Between the two cross tubes of a stacker's carriage stands a central upright, which passes load from the upper tube to the lower and carries sensing equipment. Heights count from the lower tube's top, depths back from the tubes' front faces. The tubes are 50 deep and 250 apart, their corners are rounded to 8, and the upright is welded to both. At the hydraulic relief up to 12.8 kN presses down. A pallet camera faces the load from the front, on two M4 screws 40 apart at height 67. A vision processor, 64 wide, 110 high and 44 deep, sits behind the front face on two M4 screws 40 apart at height 185. A height encoder is screwed to the right side, 40 from the middle, by two M4 screws 25 deep, at heights 120 and 222. The lifting chain's near side passes 59 deep; its middle, 67 deep, is where it pulls the lower tube up. Three hundred a year, for indoor trucks.

The processor needs a pocket and the camera a flat front, so I choose a channel with its back towards the load. It is sawn from S355, 250 long, and then drilled.

At 80 wide with 5 mm walls it leaves 70 inside, which takes the 64 mm processor with 3 a side. Its 50 depth matches the tubes, so its front and rear lie flush with theirs. But its back stands over the tubes' rounded corners, 0.6 to 8 clear of them, so I have that vee welded full from the front. The last 8 of each flange stand over the rear corners in the same way, up to 8 clear, and are welded full from behind, since the chain's pull stresses those edges most.

The channel is cold-formed, with corners rounded to about 7.5 inside and 12.5 outside. That leaves 55 of the back flat on both faces, enough for the camera's screws. But the inside corners would hold the processor 1.5 off the back. So a packing plate 50 × 110 × 2, with the same two holes, goes between them, and the processor's screws are 2 longer, M4 × 12. I have asked both of the designer who mounts the processor. The processor then ends 51 deep, 1 beyond the flanges and 8 clear of the chain.

The upright is strong enough, even if it carried all of the load. 12.8 kN on 807 mm² is 16 MPa. The chain pulls 50.5 behind the section's centroid, which adds 646 N m, or 109 MPa at the flanges' edges. Together that is 125 MPa, about a third of the steel's yield of 355.

Four 4.5 mm clearance holes go through the back, since the camera's screws come from behind and the processor's from the front. The right flange has two M4 holes for the encoder.

CAD program (CadQuery, mm):

```python
"""Upright. A channel whose back faces the load. The origin is at the foot of its front face, in the middle; y points away from the load, so the right side, as seen when facing the load, is at -x."""

import cadquery as cq

CLEAR = {3: 3.4, 4: 4.5, 5: 5.5, 6: 6.6, 8: 9, 10: 11, 12: 13.5, 16: 17.5}
CAMERA_SCREW_X = 20
LIFT = 1000
FORK_Z = 90 + LIFT
CROSS_Y = (415, 465)
CROSS_H = 60
CROSS_T = 5
CROSS_Z = (FORK_Z + 35, FORK_Z + 345)
WINDOW_Z = (CROSS_Z[0] + CROSS_H / 2, CROSS_Z[1] - CROSS_H / 2)
UPRIGHT_W = 80
UPRIGHT_R = 7.5  # inside corners of the cold-formed channel
ENCODER_AT = (UPRIGHT_W / 2, 425, 1260)
ENCODER_SCREWS = [(15, 15), (15, 117)]
PALLET_CAMERA_Z = 1222
VISION_Z = 1340  # a packing plate, 2 thick, holds the processor clear of the inside corners


def both(v):
    return -v, v


def length(span):
    return abs(span[1] - span[0])


def block(width, depth, r):
    """A block as tall as the upright, from y = 0, with its two front corners rounded."""
    return (
        cq.Workplane("XY")
        .box(width, depth, length(WINDOW_Z), centered=(True, False, False))
        .edges("|Z and <Y")
        .fillet(r)
    )


camera_holes = (
    cq.Workplane("XZ")
    .pushPoints([(x, z - WINDOW_Z[0]) for x in both(CAMERA_SCREW_X) for z in (PALLET_CAMERA_Z, VISION_Z)])
    .circle(CLEAR[4] / 2)
    .extrude(-CROSS_T)
)
encoder_holes = (
    cq.Workplane("YZ", origin=(-UPRIGHT_W / 2, 0, 0))
    .pushPoints([(CROSS_Y[1] - ENCODER_AT[1] - y, ENCODER_AT[2] + z - WINDOW_Z[0]) for y, z in ENCODER_SCREWS])
    .circle(4 / 2)
    .extrude(CROSS_T)
)

# Both ends are welded full over the tubes' rounded corners, at the front and at the rear.
result = (
    block(UPRIGHT_W, length(CROSS_Y), UPRIGHT_R + CROSS_T)
    .cut(block(UPRIGHT_W - 2 * CROSS_T, length(CROSS_Y) - CROSS_T, UPRIGHT_R).translate((0, CROSS_T, 0)))
    .cut(camera_holes)
    .cut(encoder_holes)
)
```
